A drone's rudder, 40 a year, as light as possible because it sits at the far end of the tail. Datum: the hinge axis, with heights from the rudder's lower end.

It fills a slot in the fin 110 mm high, whose front edge is 3 mm ahead of the axis. The fin's trailing edge is 19 mm behind the axis and 1 mm thick. The rudder swings 25° each way on a 2 mm carbon rod that comes in from above and ends 7.5 mm above the lower end. A fixed hinge lug, 5.1 mm wide and rounded about the axis, holds the rod between heights 23.5 and 39.5 mm.

A servo below turns it through an upright 1.2 mm pin, 10 mm behind the axis, that reaches 5.9 mm in. If it stalls, the pin pushes with 18 N. Air load is 0.6 N. Strong sun.

Air load is tiny, so most of the rudder is a hollow wedge with a skin of one 0.4 mm bead. It dents if squeezed.

The lowest 7.5 mm stay solid for the pin. There 18 N over 1.2 × 6 mm gives 2.5 MPa on average and several times that at the lower end, still within what ASA bears.

The nose is round about the hinge, 2.55 mm in radius, so the 0.45 mm gap to the fin stays constant in the swing. Round the 2.3 mm rod bore it leaves 1.4 mm of wall. A notch clears the lug by 0.3 mm above and below, and a 0.8 mm web closes the hollow behind it.

ASA stands the sun. The rudder is printed standing on its trailing edge. The layers then run along its length, and the notch opens upward and needs no support.

The model, in FreeCAD:

```python
"""Rudder, placed as in the aircraft: y runs aft and z up, the hinge axis stands at x = 0, y = 463, and the lower end lies at z = 62.5."""

import FreeCAD as App
import Part
from FreeCAD import Vector

TAIL_SKIN = 0.4
SLIDE = 0.3  # on the diameter of a printed bore that a tube slides into
SLIM_PIN_R = 10
DRIVE_PIN = 1.2
EDGE_T = 1
HINGE_D = 2
BARREL_TOP = 60
HUB_RIB = 0.8
FIN = [(BARREL_TOP, 366, 482, 10), (184, 399, 482, 7.5), (189, 402, 481.5, 6), (192, 409, 479.5, 2.5)]  # z, leading edge, trailing edge, thickness
RUDDER_Y = 463
RUDDER_Z = (62.5, 172)
RUDDER_R = 2.6
RUDDER_GAP = 0.4
RUDDER_ROD_Z = (70, 187)
LUG_Z = (86, 102)
Z = Vector(0, 0, 1)


def block(xs, ys, zs):
    """A box between limits."""
    return Part.makeBox(xs[1] - xs[0], ys[1] - ys[0], zs[1] - zs[0], Vector(xs[0], ys[0], zs[0]))


def rod(start, way, d, length, end_d=None):
    """A round boss or hole from a point along a direction; with end_d, a cone."""
    if end_d is None:
        return Part.makeCylinder(d / 2, length, start, way)
    return Part.makeCone(d / 2, end_d / 2, length, start, way)


def bore(start, way, d, length, lead=0.4):
    """A hole with a lead-in chamfer at its mouth."""
    hole = rod(start, way, d, length)
    return hole.fuse(rod(start - way * 0.2, way, d + 2 * lead + 0.4, lead + 0.4, d - 0.4))


hub_r = RUDDER_R - 0.05
z = RUDDER_Z[0]
nose = Part.Arc(Vector(-hub_r, RUDDER_Y, z), Vector(0, RUDDER_Y - hub_r, z), Vector(hub_r, RUDDER_Y, z)).toShape()
sides = Part.makePolygon([
    Vector(hub_r, RUDDER_Y, z),
    Vector(RUDDER_R, RUDDER_Y, z),
    Vector(EDGE_T / 2, FIN[0][2], z),
    Vector(-EDGE_T / 2, FIN[0][2], z),
    Vector(-RUDDER_R, RUDDER_Y, z),
    Vector(-hub_r, RUDDER_Y, z),
])
rudder = Part.Face(Part.Wire([nose] + sides.Edges)).extrude(Z * (RUDDER_Z[1] - RUDDER_Z[0]))

notch = RUDDER_Y + RUDDER_R + RUDDER_GAP + 0.4
rudder = rudder.cut(block((-9, 9), (0, notch), (LUG_Z[0] - SLIDE, LUG_Z[1] + SLIDE)))

taper = (RUDDER_R - EDGE_T / 2) / (FIN[0][2] - RUDDER_Y)  # hollow above the drive pin
inside = [
    Vector(side * (RUDDER_R - taper * (y - RUDDER_Y) - TAIL_SKIN), y, RUDDER_Z[0] + 7.5)
    for y, side in ((notch + HUB_RIB, -1), (FIN[0][2] - 2, -1), (FIN[0][2] - 2, 1), (notch + HUB_RIB, 1))
]
hollow = Part.Face(Part.makePolygon(inside + inside[:1])).extrude(Z * (RUDDER_Z[1] - RUDDER_Z[0] - 8.5))
rudder = rudder.cut(hollow)

rudder = rudder.cut(bore(Vector(0, RUDDER_Y, RUDDER_Z[1]), Z * -1, HINGE_D + SLIDE, RUDDER_Z[1] - RUDDER_ROD_Z[0] + 1, 0.3))
rudder = rudder.cut(rod(Vector(0, RUDDER_Y + SLIM_PIN_R, RUDDER_Z[0]), Z, DRIVE_PIN + 0.1, 6))

result = rudder
Part.show(result)
```
